We need the head that joins one handle of a bolt cutter to its jaw and to the other handle. Origin at the centre bolt, x outward, y toward the jaws, handles fully closed.

- Centre bolt, 6.9 mm: the other head's fork straddles you here. Its slot is 10.2 mm wide with its floor 9 mm from the bolt; its cheeks have an 8 mm radius and swing about 100°.
- Tail bolt, 6.9 mm, at (18.7, 5.9): holds a jaw eye 10 mm thick, 6.8 mm radius. The shank is 17.5 mm long and needs 0.3 mm of end play; head and washer are up to 10.4 mm across.
- Tube, 16 mm across, from (19.8, -43.5), slanting 7.5° outward. Its mouth is reamed 11.5 mm, 47 mm deep.
- The handles stop against each other at x = 0, near y = -33.

Loads: 12 kN at each bolt, 145 N m at the tube. If the tube joint cracks, the handle must stay on. 30,000 a year; whole-piece hardening, once.

Two jobs meet within 20 mm: a fork around the jaw's eye and a single lug inside the other head's fork. The lug is 10 mm thick, with 10 mm radius recesses beside it for the neighbour's cheeks.

The eye's slot is 10.2 mm wide. A 63 mm disc cutter is sunk in at a slant and stops 12 mm from the centre bolt. That clears the eye by 0.8 mm and leaves a 2 mm wall that ties the cheeks to the lug. The cheeks are 3.5 mm thick between slot and spot faces.

At the tube, a turned 11.45 mm spigot reaches 45 mm into the mouth and backs a weld in a 45° groove. Alone it would see 145,000 / 147 = 985 MPa, below the roughly 1,100 MPa yield of 42CrMo4 at 40 HRC.

The head is drop-forged, 18 mm thick, with 5° of draft and the stop lug forged on. It is welded to its tube first, and the two are hardened as one and powder-coated.

The part in CadQuery (millimetres):

```python
"""Lug head."""

from math import asin, atan2, cos, degrees, hypot, radians, sin, sqrt, tan
import cadquery as cq

TAIL_X = 18.5
TOGGLE = 6.5  # centre bolt below the tail bolts
OVERTRAVEL = 2
SIDE_PLAY = 0.2
DRAFT, CORNER_R = 5, 3
JAW_T = 10
LINK_HOLE = 7
HEAD_T = 18
HEAD_RIM_R, EAR_R, BOSS_R = 3, 7.5, 8
BEAM_W, WAIST_X, WINDOW_X, WINDOW_Y, WINDOW_R = 17.5, 23, 8.5, -10, 5
COLLAR_D, COLLAR_L, FLARE_R, FLARE_ANGLE = 16.5, 14, 12, 50  # the round end, and the curve that leads into it
COLLAR_X, COLLAR_Y, SPLAY = 19.5, -41, 7.5  # middle of the weld to the tube, and its slant
STOP = [(0, -33, 7, 4), (5, -32, 11.5, 7), (10, -29, 19, 11.5), (16.5, -24.5, 31, 15.5)]  # stop lug: x, y, length, thickness
STOP_ROUND = 0.4  # its corners, as a share of the thickness
SEAT_D, SEAT_T = 11.5, 17.2  # spot faces for bolt heads and nuts, and the thickness over them
SLOT_W = JAW_T + SIDE_PLAY
SLOT_SLANT = 20
LUG_FLOOR, SAW_D = 12, 63  # in the lug head the cutter is sunk in at that slant; the wall that it leaves ties the cheeks to the lug
KNUCKLE_R, KNUCKLE_RUN, KNUCKLE_SLANT = 10, 14, 12  # room for the fork's cheeks beside the lug, and its run-out
COLLAR_RIM, WELD_BEVEL, WELD_GAP = 1.5, 45, 1.5  # where the groove begins, its bevel and its open root; the weld fills it flush
SPIGOT_L, SPIGOT_PLAY, SPIGOT_ROOT, SPIGOT_CHAMFER = 45, 0.05, 1.5, 1  # length within the tube, play on the diameter, fillet, lead-in
SOCKET_D = 11.5
LINK = hypot(TAIL_X, TOGGLE)
EAR_ANGLE = degrees(atan2(TOGGLE, TAIL_X)) - OVERTRAVEL
EAR = (LINK * cos(radians(EAR_ANGLE)), LINK * sin(radians(EAR_ANGLE)))  # the tail bolt in a handle head
TAIL_SEAT, BOTH_SEATS = [EAR], [(0, 0), EAR]
COLLAR = cq.Plane(cq.Location((COLLAR_X, COLLAR_Y, 0), (0, 0, 1), SPLAY))  # spigot and tube run along its -y
SPIGOT_D = SOCKET_D - SPIGOT_PLAY
SPIGOT_TOP = COLLAR_RIM - (COLLAR_D - SPIGOT_D) / 2 * tan(radians(WELD_BEVEL))
MOUTH = SPIGOT_TOP - WELD_GAP  # of the tube; the welding jig holds it there
SPIGOT_TIP = MOUTH - SPIGOT_L


def polar(length, angle):
    return length * cos(radians(angle)), length * sin(radians(angle))


def forged(outline, thickness, radius):
    """An outline drafted both ways from the parting plane, with rounded edges."""
    slab = cq.Workplane("XY").placeSketch(outline).extrude(thickness / 2, taper=DRAFT)
    return slab.faces(">Z").edges().fillet(radius).mirror("XY", union=True)


def head_body():
    """What both handle heads share: centre boss, ear, beam, round collar, spigot and stop lug."""
    ear_top_angle = EAR_ANGLE + degrees(asin(EAR_R / LINK))
    ear_top = polar(sqrt(LINK**2 - EAR_R**2), ear_top_angle)
    beam_end = [COLLAR.toWorldCoords((way * BEAM_W / 2, -BEAM_W / 2, 0)).toTuple()[:2] for way in (-1, 1)]
    outline = (
        cq.Sketch()
        .polygon([(0, 0), (0, -BOSS_R), (WINDOW_X, WINDOW_Y), *beam_end, (WAIST_X, EAR[1]), ear_top, (0, 0)])
        .circle(BOSS_R)
        .push([EAR])
        .circle(EAR_R)
        .reset()
        .clean()
        .vertices()
        .filter(lambda v: v.Center().y < WINDOW_Y / 2 or v.Center().x > EAR[0])
        .fillet(WINDOW_R)
        .reset()
        .vertices(cq.selectors.NearestToPointSelector((*polar(BOSS_R, ear_top_angle), 0)))
        .fillet(CORNER_R)
        .reset()
    )
    body = forged(outline, HEAD_T, HEAD_RIM_R)

    def flare(angle):
        x, y = polar(FLARE_R, 180 - angle)
        return COLLAR_D / 2 + FLARE_R + x, COLLAR_L + y

    around_collar = (
        cq.Workplane(COLLAR)
        .moveTo(COLLAR_D / 2, COLLAR_L)
        .threePointArc(flare(FLARE_ANGLE / 2), flare(FLARE_ANGLE))
        .lineTo(HEAD_T, COLLAR_L)
        .lineTo(HEAD_T, -HEAD_T)
        .lineTo(0, -HEAD_T)
        .lineTo(0, COLLAR_RIM)
        .lineTo(COLLAR_D / 2, COLLAR_RIM)
        .close()
        .revolve(360, (0, 0, 0), (0, 1, 0))
    )

    root_run = SPIGOT_ROOT * tan(radians(WELD_BEVEL) / 2)  # from the corner to the ends of its fillet
    bevel_x, bevel_y = polar(root_run, WELD_BEVEL)
    spigot = (
        cq.Workplane(COLLAR)
        .moveTo(0, COLLAR_RIM)
        .lineTo(0, SPIGOT_TIP)
        .lineTo(SPIGOT_D / 2 - SPIGOT_CHAMFER, SPIGOT_TIP)
        .lineTo(SPIGOT_D / 2, SPIGOT_TIP + SPIGOT_CHAMFER)
        .lineTo(SPIGOT_D / 2, SPIGOT_TOP - root_run)
        .tangentArcPoint((SPIGOT_D / 2 + bevel_x, SPIGOT_TOP + bevel_y), relative=False)
        .lineTo(COLLAR_D / 2, COLLAR_RIM)
        .close()
        .revolve(360, (0, 0, 0), (0, 1, 0))
    )

    sections = [
        cq.Sketch()
        .rect(length, thickness)
        .vertices()
        .fillet(STOP_ROUND * thickness)
        .reset()
        .faces()
        .val()
        .outerWire()
        .moved(cq.Plane.named("YZ", (x, y, 0)).location)
        for x, y, length, thickness in STOP
    ]
    stop = cq.Workplane(obj=cq.Solid.makeLoft(sections))
    return body.cut(around_collar).union(spigot).union(stop)


def handle_head(seats):
    """A head with its holes and spot faces."""
    holes = cq.Workplane("XY").pushPoints(BOTH_SEATS).circle(LINK_HOLE / 2).extrude(HEAD_T, both=True)
    head = head_body().cut(holes)
    for z in (SEAT_T / 2, -SEAT_T / 2 - HEAD_T):
        head = head.cut(cq.Workplane("XY", origin=(0, 0, z)).pushPoints(seats).circle(SEAT_D / 2).extrude(HEAD_T))
    return head


saw = (
    cq.Workplane("XY")
    .pushPoints([polar(LUG_FLOOR + SAW_D / 2, SLOT_SLANT)])
    .circle(SAW_D / 2)
    .extrude(SLOT_W / 2, both=True)
)
head = handle_head(TAIL_SEAT).cut(saw)
for z in (JAW_T / 2, -JAW_T / 2 - HEAD_T):
    knuckle = (
        cq.Workplane("XY", origin=(0, 0, z))
        .pushPoints([polar(-KNUCKLE_RUN / 2, 90 - KNUCKLE_SLANT)])
        .slot2D(KNUCKLE_RUN + 2 * KNUCKLE_R, 2 * KNUCKLE_R, 90 - KNUCKLE_SLANT)
        .extrude(HEAD_T)
    )
    head = head.cut(knuckle)

result = head
```
